A delivery robot carries its deck on two upright walls that stand on a floor pan. Design the left one; the right one is its opposite hand. Datum: inner face x = 0, outward positive; drive axle y = 0, front negative; floor z = 0.

- Pan: top at z 104, 4 mm thick.
- Deck rail: 30 mm square tube, underside at z 300, centred at x 13, held by M6 screws from above at y −194, −72, 72, 190 and 255. Nothing can be held from below.
- Two cross ribs, 3 × 28 mm, stand on the pan at y −240 and 200 and run through the wall.
- A rear plate's face lies at y 346.8, up to z 146.
- A scanner slot fills z 133.8 to 181.2 ahead of y −223. The wall must still stiffen the pan to y −335, beside a castor.
- Cables cross at z 281: at y 108 on both sides, and at y 232 on the right only. The largest plug is 18.4 mm across.
- The wall stays whole where other parts join it. Outside, a bracket that takes a wheel spring's push, upward at x 35 and about 160 N at full travel, is welded on at y −89 to −35, z 122 to 168. The wheel's upper end stop bears on it too. Inside, two battery bulkheads are welded on at y −180 to −154 and 154 to 180, up to z 222, and a battery pad is glued on at y −75 to 75, z 115 to 139.
- Load: up to 981 N from the deck.
- Keep it light. 500 a year.

The load is small for a wall this long, so stiffness and joints decide. I laser-cut it from 2 mm S235 and bend one 28 mm flange outward at the top. The rail lies on that flange, which has five holes for pressed-in M6 nuts.

Two windows, 160 × 110 and 76 × 96 mm, save about 0.4 kg. Some 290 mm of wall remains beside them, so 981 N gives 1.7 MPa of compression. The rail's centre stands 12 mm outside the middle of the sheet, which adds at most 981 × 12 / (290 × 2² / 6) = 61 MPa of bending. The sum, 63 MPa, is well below the 235 MPa at which S235 yields.

The spring's push acts 34 mm outside the middle of the sheet and bends it more. If only the 54 mm behind the bracket took it, that would be 160 × 34 / (54 × 2² / 6) = 151 MPa. With the deck's 63 MPa on top it is 214 MPa, still below yield. Knocks on the wheel's end stop are not in this sum; drive a loaded robot over a sill and check the wall at the bracket for a lasting bend.

At the front the wall drops to a toe 28 mm high. Its top at z 132 passes 1.8 mm under the slot and carries the stiffening on to y −335. The inner corner is rounded to 6 mm.

Two tabs drop into the pan and place the wall for welding. Slots half the ribs' height let wall and ribs interlock. Both 20 mm cable holes are cut in either hand, so one flat blank serves left and right and is only folded the other way.

CAD program (FreeCAD, mm):

```python
"""Left wall. Carries the deck; its toe reaches under the lidar slot to the front castor. x = 0 is its inner face."""

import FreeCAD as App
import Part
from FreeCAD import Vector

LENGTH = 704
SKIN = 1.2
SKIRT_Z = 88
SLOT_HIGH = 180
LIGHT_Y = 108
REAR = LENGTH / 2
REAR_IN = REAR - SKIN
PAN_Z = 100
PAN_T = 4
RIB_T = 3
PAN_TOP, PAN_REAR = PAN_Z + PAN_T, REAR_IN - PAN_T
WALL_T, WALL_X, WALL_TOP, WALL_FLANGE = 2, 100, 300, 28
WALL_FRONT, WALL_REAR, TOE_ROOT, TOE_Y, TOE_R = -205, 315, -220, -335, 6
WALL_WINDOWS = [((62, 200), (160, 110)), ((226, 206), (76, 96))]
WALL_TAB = 20
WALL_TAB_Y = (-200, 180)
TAB_PLAY = 0.2
RIB_Y = (-240, 200)
RIB_H = 28
REAR_RIB = (92, 57)
GROMMET_HOLE = 20
WALL_CABLE_Y, WALL_CABLE_Z = (LIGHT_Y, 232), 281
RAIL_X = 113
RAIL_SCREW_Y = (-194, -72, 72, 190, 255)
CLINCH = {3: (4.2, 6.3, 1.5), 4: (5.4, 7.9, 2), 5: (6.4, 8.7, 2), 6: (8.7, 11, 4)}  # hole, body, height


def edges_at(shape, *points):
    """The edges of the shape that have their middle at one of the points."""
    return [e for e in shape.Edges if any(e.CenterOfMass.distanceToPoint(p) < 1e-3 for p in points)]


def plate(y, z, width, height):
    """A box as thick as the wall, centred on (y, z)."""
    return Part.makeBox(WALL_T, width, height, Vector(0, y - width / 2, z - height / 2))


toe_top, rib_top = PAN_TOP + RIB_H, SKIRT_Z + 1 + REAR_RIB[1]
heel_top = rib_top + PAN_REAR - WALL_REAR

side = [(TOE_Y, PAN_TOP), (PAN_REAR, PAN_TOP), (PAN_REAR, rib_top), (WALL_REAR, heel_top), (WALL_REAR, WALL_TOP - 3 * WALL_T),
        (WALL_FRONT, WALL_TOP - 3 * WALL_T), (TOE_ROOT, SLOT_HIGH), (TOE_ROOT, toe_top), (TOE_Y, toe_top)]
outline = Part.makePolygon([Vector(0, y, z) for y, z in side + side[:1]])
wall = Part.Face(outline).extrude(Vector(WALL_T, 0, 0))
corners = [Vector(WALL_T / 2, y, z) for y, z in ((TOE_ROOT, toe_top), (WALL_REAR, heel_top))]
wall = wall.makeFillet(TOE_R, edges_at(wall, *corners))
wall = wall.multiFuse([plate(y, PAN_TOP, WALL_TAB, 2 * PAN_T - 1) for y in WALL_TAB_Y])

cuts = [plate(y, PAN_TOP, RIB_T + TAB_PLAY, RIB_H + TAB_PLAY) for y in RIB_Y]
for centre, size in WALL_WINDOWS:
    window = plate(*centre, *size)
    cuts.append(window.makeFillet(15, [e for e in window.Edges if abs(e.CenterOfMass.x - WALL_T / 2) < 1e-3]))
for y in WALL_CABLE_Y:
    cuts.append(Part.makeCylinder(GROMMET_HOLE / 2, WALL_T, Vector(0, y, WALL_CABLE_Z), Vector(1, 0, 0)))
wall = wall.cut(cuts)

# the flange, bent with an inside radius of WALL_T
section = [(WALL_FLANGE, WALL_TOP), (0, WALL_TOP), (0, WALL_TOP - 3 * WALL_T), (WALL_T, WALL_TOP - 3 * WALL_T),
           (WALL_T, WALL_TOP - WALL_T), (WALL_FLANGE, WALL_TOP - WALL_T)]
outline = Part.makePolygon([Vector(x, WALL_FRONT, z) for x, z in section + section[:1]])
flange = Part.Face(outline).extrude(Vector(0, WALL_REAR - WALL_FRONT, 0))
middle = (WALL_FRONT + WALL_REAR) / 2
flange = flange.makeFillet(2 * WALL_T, edges_at(flange, Vector(0, middle, WALL_TOP)))
flange = flange.makeFillet(WALL_T, edges_at(flange, Vector(WALL_T, middle, WALL_TOP - WALL_T)))
flange = flange.cut([Part.makeCylinder(CLINCH[6][0] / 2, 3 * WALL_T, Vector(RAIL_X - WALL_X, y, WALL_TOP - 2 * WALL_T))
                     for y in RAIL_SCREW_Y])

result = wall.fuse(flange).removeSplitter()
Part.show(result)
```
